Rear shield of a servo motor; it also houses the wiring. z = 0 at the housing's end face, positive into the housing.
- Housing: bore 110 mm, sealed; M6 threads at (33, 52) and its quarter turns; 4 mm dowel at (-33, 52).
- Ball bearing: 47 x 14 mm, z = -26 to -12, must slide; 2 mm for a spring behind it. 210 N radial.
- Circuit board: rear face at z = 12.4, bore 50 mm; its leads must stay off the shaft.
- Power socket on the -X face, signal socket on +Y, both at z = -28.5: bodies 28.6 and 25.4 mm, M3 screws on 29.4 and 27 mm squares.
- Resolver: 52.34 mm across, front face at z = -52, three M3 on a 59.4 mm circle; six leads to the signal socket.
- Rear cover: bore 74 mm, four M4 on 90 mm, over a 2 mm plate at z = -50.
- One earth lead, M4.
- Washed down, up to 120 °C. 400 a year.

Bearing, resolver and both spigots must share one axis, so this is turned from 6061-T6 bar and milled from four sides.

The body is 50 mm long, which takes the sockets' screw squares. Behind the ports a ring-shaped room, 96 mm outside and 55 mm inside, holds the lead loops. It stops at a bridge at 135°, which separates the power side from the signal side and takes the earth screw. The hub runs on as a 54 mm tube to z = 11, 1.4 mm short of the board, and fences the shaft off.

The bearing pocket is 47.01 mm, so the bearing slides. An O-ring groove in it, 1.8 mm deep, squeezes a 2 mm cord by 10%: some grip against creep, little drag.

A 73.94 mm boss at the rear centres the cover and takes the resolver in a 52.4 mm bore. A slot through the rear wall passes its leads. Two pry notches help the bell off its sealed spigot.

The model, in build123d:

```python
"""Rear bell. Rear shield with the wiring room round its bearing hub; z = 0 lies on the housing."""

from math import cos, hypot, radians, sin, tan
from build123d import *

BEARING_FIT = 0.01  # H6 floating seat
SPIGOT_PLAY = 0.06
LEAD_IN = 0.5
PRESS_LEAD_IN = 1
PRY_W, PRY_DEPTH = 8, 1.5  # notches for a screwdriver, outside the seals
PITCH = {3: 0.5, 4: 0.7, 6: 1, 8: 1.25}
TAP_DRILL = {3: 2.5, 4: 3.3, 6: 5, 8: 6.8}
CLEARANCE = {3: 3.4, 4: 4.5, 6: 6.6}
DRILL_POINT = 140
BODY = 118
REBATE, REBATE_R = 19, 6.5
EDGE_R, EDGE_BREAK = 1, 0.5
TIE_M, TIE_AT = 6, (33, 52)  # one screw in each corner, all turned the same way round
TIE_CBORE_D = 11
TIE_CBORE_DEPTH = 6.5
DOWEL_AT = (-33, 52)
DOWEL_SLIP_D = 4.1
DOWEL_SLIP_DEPTH = 7
FLANGE_T = 15.5
SPIGOT_D = 110  # clears the stator's keyway in the housing, so that the O-ring lies in an unbroken bore
HOUSING_L = 218.5
BELL_L = 50
BELL_X = -FLANGE_T - HOUSING_L
BELL_SPIGOT_L, BELL_ROOM_D, BELL_WALL = 11, 96, 13
HUB_D, HUB_X, HUB_BORE = 55, -244, 34
GUARD_D, GUARD_BORE, RECESS_D = 54, 49, 97  # the hub runs on as a tube up to the board, and shuts the wiring room off from the shaft
BOSS_D, BOSS_H = 74, 10
BELL_PRY_AT = (51.5, BODY / 2 - REBATE)
LEAD_SLOT_W, LEAD_SLOT_L, LEAD_SLOT_R, LEAD_SLOT_ANGLE = 6, 12, 30.8, 30  # passes the resolver's leads
ROOM_R, ROOM_W = (BELL_ROOM_D + HUB_D) / 4, (BELL_ROOM_D - HUB_D) / 2
BRIDGE_ANGLE, BRIDGE_SPAN = 135, 60  # parts the power side of the room from the signal side, and takes the earth screw
ROOM_START, ROOM_SPAN = BRIDGE_ANGLE + BRIDGE_SPAN / 2, 360 - BRIDGE_SPAN
EARTH_M, EARTH_THREAD = 4, 8.5
PORT_DEPTH = 24
CAN_M, CAN_CIRCLE, CAN_THREAD = 4, 90, 8
RING_GROOVE_W = 2.7
RING_GROOVE_DEPTH = 1.55
CREEP_GROOVE_DEPTH = 1.8  # 10% squeeze: the bearing slides with about 25 N, a fifth of its preload
REAR_RING_X = -228
CAN_RING_X = -290.5
REAR_BEARING, REAR_BEARING_X = (20, 47, 14), -260  # 6204
CREEP_RING_X = REAR_BEARING_X + REAR_BEARING[2] / 2
WAVE_ROOM = 2
RESOLVER_D = 52.4
RESOLVER_X = -286
CLEAT_M = 3
CLEAT_CIRCLE = 59.4
CLEAT_THREAD = 7.5
RECEPTACLE_X = -262.5
RECEPTACLE_M, RECEPTACLE_THREAD = 3, 7.5
POWER = {"base": 38.1, "holes": 29.4, "barrel": 31.75, "back": 28.6, "port": 29, "pin": 2.4, "rings": ((7, 6, 60), (0, 1, 0))}
SIGNAL = {"base": 35, "holes": 27, "barrel": 28.6, "back": 25.4, "port": 26, "pin": 1.6, "rings": ((7, 8, 67.5), (2.2, 2, 90))}


def polar(r, angle):
    return r * cos(radians(angle)), r * sin(radians(angle))


def spun(point, angle):
    """A point turned about the origin; a corner radius behind x and y is kept."""
    (c, s), (x, y, *rest) = polar(1, angle), point
    return (x * c - y * s, x * s + y * c, *rest)


def around(points, count, start=0):
    return [spun(p, start + 360 * k / count) for k in range(count) for p in points]


def on_circle(d, count, start=0):
    return around([(d / 2, 0)], count, start)


def outline(corners, plane=Plane.XY):
    """A sketch through corners (x, y) or (x, y, radius)."""
    with BuildSketch(plane) as sketch:
        with BuildLine():
            Polyline([c[:2] for c in corners], close=True)
        make_face()
        for radius in sorted({c[2] for c in corners if len(c) > 2}):
            spots = [c for c in corners if c[2:] == (radius,)]
            fillet([v for v in sketch.vertices() if any(hypot(v.X - c[0], v.Y - c[1]) < 1e-4 for c in spots)], radius)
    return sketch.sketch


def half_section(corners):
    """A sketch to revolve about Z, through corners (radius, z)."""
    return outline(corners, Plane.XZ)


def ring_section(bore, d, z0, z1):
    return half_section([(bore / 2, z0), (d / 2, z0), (d / 2, z1), (bore / 2, z1)])


def ring_groove(d, z, depth=RING_GROOVE_DEPTH):
    """The section of an O-ring groove in a spigot or bore of diameter d."""
    return ring_section(d - 2 * depth, d + 2 * depth, z - RING_GROOVE_W / 2, z + RING_GROOVE_W / 2)


def drilled_depth(m, thread):
    return thread + 3 * PITCH[m]


def point_length(d):
    return d / 2 / tan(radians(DRILL_POINT / 2))


def blind_hole(d, depth):
    with BuildPart() as hole:
        revolve(half_section([(0, 0), (d / 2, 0), (d / 2, -depth), (0, -depth - point_length(d))]), Axis.Z)
    return hole.part


def tapped_hole(m, thread):
    with BuildPart() as hole:
        add(blind_hole(TAP_DRILL[m], drilled_depth(m, thread)))
        Cylinder(m / 2, thread, align=DOWN)
    return hole.part


DOWN = (Align.CENTER, Align.CENTER, Align.MAX)
TIE_HOLES = around([TIE_AT], 4)
CAN_HOLES = on_circle(CAN_CIRCLE, 4, 45)
CLEAT_HOLES = on_circle(CLEAT_CIRCLE, 3, 90)
EARTH_AT = polar(ROOM_R, BRIDGE_ANGLE)
BELL_PRY_NOTCHES = around([BELL_PRY_AT], 2)
LAND = BODY / 2 - REBATE
BODY_OUTLINE = around([(BODY / 2, LAND, EDGE_R), (LAND, LAND, REBATE_R), (LAND, BODY / 2, EDGE_R)], 4)


def base_holes(size):
    return around([(size["holes"] / 2, size["holes"] / 2)], 4)


def step_up(d, z, way, chamfer=LEAD_IN):
    """The chamfered start of an outside diameter that runs from z toward way."""
    return [(d / 2 - chamfer, z), (d / 2, z + way * chamfer)]


def step_in(d, z, way, chamfer=LEAD_IN):
    """The chamfered mouth of a bore that runs from z toward way."""
    return [(d / 2 + chamfer, z), (d / 2, z + way * chamfer)]


SPIGOT_FIT_D, BOSS_FIT_D = SPIGOT_D - SPIGOT_PLAY, BOSS_D - SPIGOT_PLAY
HUB_Z, POCKET_Z = HUB_X - BELL_X, REAR_BEARING_X - WAVE_ROOM - BELL_X
FLOOR_Z, BOSS_Z, RESOLVER_Z = BELL_WALL - BELL_L, -BELL_L - BOSS_H, RESOLVER_X - BELL_X
PORT_Z = RECEPTACLE_X - BELL_X
BELL_SPIGOT = [*step_up(SPIGOT_FIT_D, BELL_SPIGOT_L, -1), (SPIGOT_FIT_D / 2, 0)]
BELL_BOSS = [*step_up(BOSS_FIT_D, BOSS_Z, 1), (BOSS_FIT_D / 2, -BELL_L)]
POCKET_D = REAR_BEARING[1] + BEARING_FIT
BELL_FRONT_BORE = [*step_in(GUARD_BORE, BELL_SPIGOT_L, -1, PRESS_LEAD_IN), (GUARD_BORE / 2, HUB_Z), (POCKET_D / 2, HUB_Z - PRESS_LEAD_IN),
                   (POCKET_D / 2, POCKET_Z), (HUB_BORE / 2, POCKET_Z), (HUB_BORE / 2, RESOLVER_Z)]
BELL_REAR_BORE = [*step_in(RESOLVER_D, BOSS_Z, 1), (RESOLVER_D / 2, RESOLVER_Z)]
POWER_SEAT = Plane((-BODY / 2, 0, PORT_Z), (0, 0, 1), (-1, 0, 0))
SIGNAL_SEAT = Plane((0, BODY / 2, PORT_Z), (1, 0, 0), (0, 1, 0))

with BuildPart() as bell:
    extrude(outline(BODY_OUTLINE), BELL_L, dir=(0, 0, -1))
    chamfer(bell.edges().group_by(Axis.Z)[-1], EDGE_BREAK)  # the seam against the housing
    with Locations(BELL_PRY_NOTCHES):
        Cylinder(PRY_W / 2, PRY_DEPTH, align=DOWN, mode=Mode.SUBTRACT)
    revolve(half_section([(0, BELL_SPIGOT_L), *BELL_SPIGOT, (0, 0)]), Axis.Z)
    revolve(half_section([(0, BOSS_Z), *BELL_BOSS, (0, -BELL_L)]), Axis.Z)
    revolve(half_section([(0, BELL_SPIGOT_L), *BELL_FRONT_BORE, *reversed(BELL_REAR_BORE), (0, BOSS_Z)]), Axis.Z, mode=Mode.SUBTRACT)
    revolve(ring_section(GUARD_D, RECESS_D, HUB_Z, BELL_SPIGOT_L), Axis.Z, mode=Mode.SUBTRACT)
    with BuildSketch(Plane.XY.offset(FLOOR_Z)):
        with BuildLine(mode=Mode.PRIVATE):
            middle = CenterArc((0, 0), ROOM_R, ROOM_START, ROOM_SPAN)
        SlotArc(middle, ROOM_W)
    extrude(amount=HUB_Z - FLOOR_Z, dir=(0, 0, 1), mode=Mode.SUBTRACT)
    for d, x in ((SPIGOT_D, REAR_RING_X), (BOSS_D, CAN_RING_X)):
        revolve(ring_groove(d, x - BELL_X), Axis.Z, mode=Mode.SUBTRACT)
    revolve(ring_groove(REAR_BEARING[1], CREEP_RING_X - BELL_X, CREEP_GROOVE_DEPTH), Axis.Z, mode=Mode.SUBTRACT)
    with Locations([Location((x, y, -BELL_L), (180, 0, 0)) for x, y in TIE_HOLES]):
        CounterBoreHole(CLEARANCE[TIE_M] / 2, TIE_CBORE_D / 2, TIE_CBORE_DEPTH)
    with Locations([Location((x, y, -BELL_L), (180, 0, 0)) for x, y in CAN_HOLES]):
        add(tapped_hole(CAN_M, CAN_THREAD), mode=Mode.SUBTRACT)
    with Locations([Location((x, y, BOSS_Z), (180, 0, 0)) for x, y in CLEAT_HOLES]):
        add(tapped_hole(CLEAT_M, CLEAT_THREAD), mode=Mode.SUBTRACT)
    with Locations((*EARTH_AT, HUB_Z)):
        add(tapped_hole(EARTH_M, EARTH_THREAD), mode=Mode.SUBTRACT)
    with BuildSketch(Plane.XY.offset(BOSS_Z)):
        with Locations(polar(LEAD_SLOT_R, LEAD_SLOT_ANGLE)):
            SlotOverall(LEAD_SLOT_L, LEAD_SLOT_W, rotation=LEAD_SLOT_ANGLE + 90)
    extrude(amount=FLOOR_Z - BOSS_Z, mode=Mode.SUBTRACT)
    with Locations(DOWEL_AT):
        add(blind_hole(DOWEL_SLIP_D, DOWEL_SLIP_DEPTH), mode=Mode.SUBTRACT)
    for seat, size in ((POWER_SEAT, POWER), (SIGNAL_SEAT, SIGNAL)):
        with Locations(seat):
            Cylinder(size["port"] / 2, PORT_DEPTH, align=DOWN, mode=Mode.SUBTRACT)
            with Locations(base_holes(size)):
                add(tapped_hole(RECEPTACLE_M, RECEPTACLE_THREAD), mode=Mode.SUBTRACT)

result = bell.part
```
